Design the upper rim of a wire mug basket, including whatever ties its open ends down to the basket's floor.

Datum: the centre of the upper face of the floor disc, which is 40 mm across. Four ribs of 4 mm wire rise to 58 mm at a radius of 57 mm and carry the rim from below. They stand at 90°, 150°, 210° and 270° from the middle of an opening for the mug's handle. A floor ring of 51 mm radius has its underside 4 mm above the datum; anything that runs in to the disc passes beneath it and touches it. The wires on the disc stop 10 mm from its centre.

The mug is 80 mm across and its handle up to 25 mm thick. It is lifted in from above. Expect a 50 N tug on the rim. We make 10,000 a year.

A rim with an opening has two loose ends, which would bend and catch fingers. Here a single wire forms the hoop, and at each side of the opening it turns down, then in under the ring to the disc. The ends become two more ribs, and the tug has a post on both sides of the gap.

The wire is 4 mm S235. That thickness fills the space between disc and ring, so it touches both for resistance welding. The hoop has the ribs' 57 mm radius and rests on their tops, leaving 110 mm inside for an 80 mm mug. The two posts stand 34° apart, with about 29 mm between them for a 25 mm handle.

Every corner is bent to a 6 mm radius at the wire's middle. That is 4 mm inside, one wire thickness, which a CNC bender forms safely.

The model, in CadQuery:

```python
"""Basket rim. One wire: round the top, then down and in to the disc at each side of the gap, which faces +x.

z = 0 is the middle of the wire where it lies on the disc, 2 mm above the disc's upper face.
"""

from math import atan, cos, degrees, radians, sin
import cadquery as cq

CUP_R = 57
CUP_DEPTH = 58
CUP_WIRE = 4
RIB_R = 6
GAP = 34
RIM_FROM = GAP / 2 + degrees(atan(RIB_R / CUP_R))
RIB_END = 10

drop = cq.Vector(0, 0, RIB_R)


def side(y):
    """Points and directions of the wire at one side of the gap, y = 1 or -1."""
    a = radians(RIM_FROM)
    end = cq.Vector(CUP_R * cos(a), y * CUP_R * sin(a), CUP_DEPTH)
    way = cq.Vector(sin(a), -y * cos(a), 0)
    top = end + way * RIB_R - drop
    heel = cq.Vector(top.x, top.y, 0)
    inward = heel.normalized() * -1
    return end, way, top, heel, inward


end, way, top, heel, inward = side(1)
end2, way2, top2, heel2, inward2 = side(-1)
start = inward * -RIB_END

path = cq.Wire.assembleEdges(
    [
        # up from the disc
        cq.Edge.makeLine(start, heel + inward * RIB_R),
        cq.Edge.makeTangentArc(heel + inward * RIB_R, inward * -1, heel + drop),
        cq.Edge.makeLine(heel + drop, top),
        cq.Edge.makeTangentArc(top, drop, end),
        # round the top
        cq.Edge.makeThreePointArc(end, cq.Vector(-CUP_R, 0, CUP_DEPTH), end2),
        # down and in to the disc
        cq.Edge.makeTangentArc(end2, way2, top2),
        cq.Edge.makeLine(top2, heel2 + drop),
        cq.Edge.makeTangentArc(heel2 + drop, drop * -1, heel2 + inward2 * RIB_R),
        cq.Edge.makeLine(heel2 + inward2 * RIB_R, inward2 * -RIB_END),
    ]
)

result = (
    cq.Workplane(cq.Plane(origin=start, normal=inward * -1))
    .circle(CUP_WIRE / 2)
    .sweep(path, transition="transformed")
)
```
